A reel tool hangs from a steel stub, 35.9 mm across and 55 mm long, that points straight down from a swivel. The socket sought here takes the stub and joins it to an 8 mm steel plate, 64 mm square, whose top lies 68 mm below the stub's root. An M10 cap screw, 50 mm long, crosses the stub 31 mm below that root; the stub is threaded on the far side. A 10 mm steel shelf for the swivel's brake is welded to the socket on that far side, its top 38 mm below the root. The joint hangs 1.2 kN of weight and bends with 400 N m. The brake, when on, pushes up on the swivel with 1.2 kN, which pulls on the joint by as much again; its 33 N m of twist goes through shelf and socket, past the stub. The tool must come off on site. 300 a year.

The stub should carry the bending by its fit, and the screw only the pull, 2.4 kN with the brake on, and the swivel's slight drag. A 36 mm bore leaves 0.1 mm of play over the stub's full 55 mm.

The socket is turned from S235 bar, 55 mm across and 68 mm high, with 9.5 mm of wall. Bending gives 400 N m / 13,300 mm³ = 30 MPa in the plain ring, and under 50 MPa where the cross holes weaken it. Its foot is bevelled by 6 mm, so that the weld to the plate goes deep into the wall instead of sitting on its edge.

The 10.2 mm cross holes go through both walls. The screw passes the stub and enters the far wall, so it hangs the tool in double shear: 2.4 kN / (2 × 58 mm²) = 21 MPa. A flat spot, 20 mm across and 2 mm deep, seats its head on the round side. The holes are drilled after welding, which would otherwise shift them. The bore is left 1 mm small until then and finished to 36 mm with them, since the welds at foot and shelf can shrink it by more than its 0.1 mm of play.

The part in build123d (millimetres):

```python
"""Post socket. Its foot is bevelled for the weld.

z = 0 is the foot, on the plate, and z points up to the stub's root at 68.
cross_screw_z and socket_z count from the top of the swivel's flange, 174 above that root."""

from collections import namedtuple
from math import cos, radians, sin
from build123d import *

G18, G14, G38 = 9.73, 13.16, 16.66
pitches = {4: 0.7, 5: 0.8, 6: 1, 8: 1.25, 10: 1.5, 12: 1.75, 16: 2, 20: 2.5, G18: 0.907, G14: 1.337, G38: 1.337}
tap_drills = {4: 3.3, 5: 4.2, 6: 5, 8: 6.8, 10: 8.5, 12: 10.2, 16: 14, 20: 17.5, G18: 8.8, G14: 11.8, G38: 15}
swivel_h = 137
collar_h = 37
stub_d = 36
cross_screw_z = -205
socket_d = 55
socket_h = 68
socket_bevel = 6
spot_depth = 2
socket_z = -swivel_h - collar_h - socket_h
DOWN = (0, 0, -1)
STANDING = (Align.CENTER, Align.CENTER, Align.MIN)
Drilling = namedtuple("Drilling", "at way d depth kind blind sink")


def holes(points, d, depth, kind="plain", way=DOWN, blind=False, sink=0):
    """Holes of one size. kind: plain, tap, ream, bore or flat (flat-bottomed); sink: a countersink's diameter."""
    return [Drilling(tuple(at), tuple(way), d, depth, kind, blind, sink) for at in points]


def radial(r, angle, z, d, depth, kind="plain", blind=True):
    """One hole from a round face toward the z axis."""
    return holes([polar(r, angle, z)], d, depth, kind, polar(-1, angle, 0), blind)


def polar(r, angle, z=0):
    return r * cos(radians(angle)), r * sin(radians(angle)), z


def drill_size(hole):
    """Diameter of a hole's drill, and the depth of its full diameter."""
    if hole.kind == "tap":
        return tap_drills[hole.d], hole.depth + 3 * pitches[hole.d] * hole.blind
    if hole.kind == "ream" and hole.blind:
        return hole.d - 0.5, hole.depth + 2
    return hole.d, hole.depth


def drill(table):
    """Cuts a table of holes out of the part in work."""
    for hole in table:
        d, depth = drill_size(hole)
        with Locations(Plane(hole.at, z_dir=hole.way)):
            Cylinder(hole.d / 2, hole.depth, align=STANDING, mode=Mode.SUBTRACT)
            if hole.sink:
                Cone(hole.sink / 2, 0, hole.sink / 2, align=STANDING, mode=Mode.SUBTRACT)
            if hole.blind and hole.kind != "flat":
                Cylinder(d / 2, depth, align=STANDING, mode=Mode.SUBTRACT)
                with Locations((0, 0, depth)):
                    Cone(d / 2, 0, 0.3 * d, align=STANDING, mode=Mode.SUBTRACT)


def stepped(steps, edge):
    """Corners (r, z) of steps (d, length) or cones (d, d, length) from z = 0, with both ends chamfered."""
    points, z = [], 0
    for *ds, length in steps:
        points += [p for p in ((ds[0] / 2, z), (ds[-1] / 2, z + length)) if p not in points]
        z += length
    if edge and len(steps[0]) == 2 and steps[0][0]:
        points[:1] = [(points[0][0] - edge, 0), (points[0][0], abs(edge))]
    if edge and len(steps[-1]) == 2 and steps[-1][0]:
        points[-1:] = [(points[-1][0], z - abs(edge)), (points[-1][0] - edge, z)]
    return points


def turned(outside, inside=None, edge=0.5, z=0):
    """Revolves stepped outside and inside diameters about z."""
    inside = inside or [(0, sum(step[-1] for step in outside))]
    with BuildSketch(Plane.XZ) as half:
        Polygon(*[(r, z + h) for r, h in stepped(outside, edge) + stepped(inside, -edge)[::-1]], align=None)
    revolve(half.sketch, Axis.Z)


post_socket_holes = (radial(socket_d / 2, 0, cross_screw_z - socket_z, 20, spot_depth, "flat")
                     + radial(socket_d / 2, 0, cross_screw_z - socket_z, 10.2, 12, blind=False)
                     + radial(socket_d / 2, 180, cross_screw_z - socket_z, 10.2, 12, blind=False))

with BuildPart() as p:
    turned([(socket_d - 2 * socket_bevel, socket_d, socket_bevel), (socket_d, socket_h - socket_bevel)], [(stub_d, socket_h)], 1)
    drill(post_socket_holes)

result = p.part
```
